The lid closes a slide-in battery pack and carries it under a quadcopter. Zero height is the case's rim; lengths run back from the pack's front end.

The case is 23.8 wide and 52.2 long, with 1.1 walls. The cell's top is at −0.65.

The craft's bay is 26.5 wide, with its ceiling at +1.15. Three lugs a side stand in from the bay's walls to 12.15 from the centre line, tops at −0.2. Their rear ends are at 50.8, 29.5 and 11.5; they are 6.5, 5 and 5 long, and begin with ramps that leave flats of 2, 3 and 3. The pack enters front first from the tail. A latch drops 0.3 behind it, down to +0.15.

The pack weighs 18 g, so a 10 g landing puts 1.8 N on the lugs. Users must not be able to open it. 0–40 °C, 200,000 a year.

The lid doubles as the pack's runners. It is a flat plate 1.0 mm thick and 26.1 mm wide, so its edges stand 1.15 mm past the case and rest 0.9 mm on the lugs. It has 0.2 mm a side in the bay and 0.35 mm of play between lugs and ceiling.

The edges are lightly loaded. With 0.9 N a side over 8 mm of lug, about 0.7 mm from the case wall, bending is near 0.5 MPa.

ABS matches an ABS case, so the two can be welded ultrasonically and stay shut. Two ribs, 0.6 mm deep, enter the case with 0.08 mm a side and centre the lid for welding.

The lid is drawn as moulded, with an energy director. A plain underside would meet the rim flat on flat and weld unevenly, and the pack might not stay shut. So the underside has a ridge over the middle of the case's rim, 0.5 mm wide at its root, 0.3 mm high and with sides at 35° to the vertical. It stands in a relief 1.1 mm wide and 0.08 mm deep, which takes its melt: 0.087 mm² of ridge into 0.088 mm². Both are left out over the middle 7.6 mm of the front wall, where the rim is notched for the battery connector. Before welding, the ridge holds the lid 0.22 mm off the rim, with the ribs still 0.38 mm deep in the case.

For sliding in, the front corners are cut 1 mm and the runners' undersides rise 0.5 mm over the first 2.5 mm. The plain rear edge is the latch's catch, with 0.85 mm of overlap as drawn and 0.65 mm when the pack rests on the lugs, 0.2 mm lower.

The part in CadQuery (millimetres):

```python
"""Battery lid, as moulded. z is up, with the case's rim at z = 13.05; the pack's front end is at y = 5 and its tail toward -y."""

import math
import cadquery as cq

ABS_WALL = 1
BELLY_WALL = 1.1
BELLY_HALF = 11.9
BATTERY_FRONT, BATTERY_REAR, CASE_TOP, LID_HALF = 5, -47.2, 13.05, 13.05
DIRECTOR_H, DIRECTOR_W, MELT_T = 0.3, 0.5, 0.08  # the ridge that melts in the weld, and the layer that it fills
NOTCH_HALF = 3.8  # half the notch in the case's rim for the battery connector

LENGTH = BATTERY_FRONT - BATTERY_REAR
MID_Y = (BATTERY_FRONT + BATTERY_REAR) / 2


def tan(degrees):
    return math.tan(math.radians(degrees))


def weld_band(width, height, draft=0.0):
    """A band over the middle of the case's rim, from the relief's root down, that narrows by its draft and leaves out the connector's notch."""
    x, y, root = 2 * BELLY_HALF - BELLY_WALL, LENGTH - BELLY_WALL, CASE_TOP + MELT_T
    tip = width - 2 * height * tan(draft)

    def frustum(s):
        top = cq.Workplane("XY", origin=(0, MID_Y, root)).rect(x + s * width, y + s * width)
        if not draft:
            return top.extrude(-height)
        return top.workplane(offset=-height).rect(x + s * tip, y + s * tip).loft(ruled=True)

    notch = cq.Workplane("XY").box(2 * NOTCH_HALF, 10, 20, centered=(True, False, False))
    return frustum(1).cut(frustum(-1)).cut(notch)


inside = BELLY_HALF - BELLY_WALL - 0.08
rim = cq.Workplane("XY", origin=(0, MID_Y, CASE_TOP))

# its edges run on the frame's lugs
lid = rim.rect(2 * LID_HALF, LENGTH).extrude(ABS_WALL).edges("|Z and >Y").chamfer(1)

ribs = (
    rim.pushPoints([(inside - ABS_WALL / 2, 0), (-inside + ABS_WALL / 2, 0)])
    .rect(ABS_WALL, LENGTH - 2 * (BELLY_WALL + 0.08))
    .extrude(-0.6)
)
lid = lid.union(ribs)

lead_in = (
    cq.Workplane("YZ", origin=(BELLY_HALF + 0.05, 0, 0))
    .polyline([(BATTERY_FRONT - 2.5, CASE_TOP), (BATTERY_FRONT, CASE_TOP), (BATTERY_FRONT, CASE_TOP + 0.5)])
    .close()
    .extrude(LID_HALF - BELLY_HALF - 0.05)
)
lid = lid.cut(lead_in).cut(lead_in.mirror("YZ"))

lid = lid.cut(weld_band(BELLY_WALL, MELT_T))  # relief for the melt
lid = lid.union(weld_band(DIRECTOR_W, DIRECTOR_H, 35))  # energy director

result = lid
```
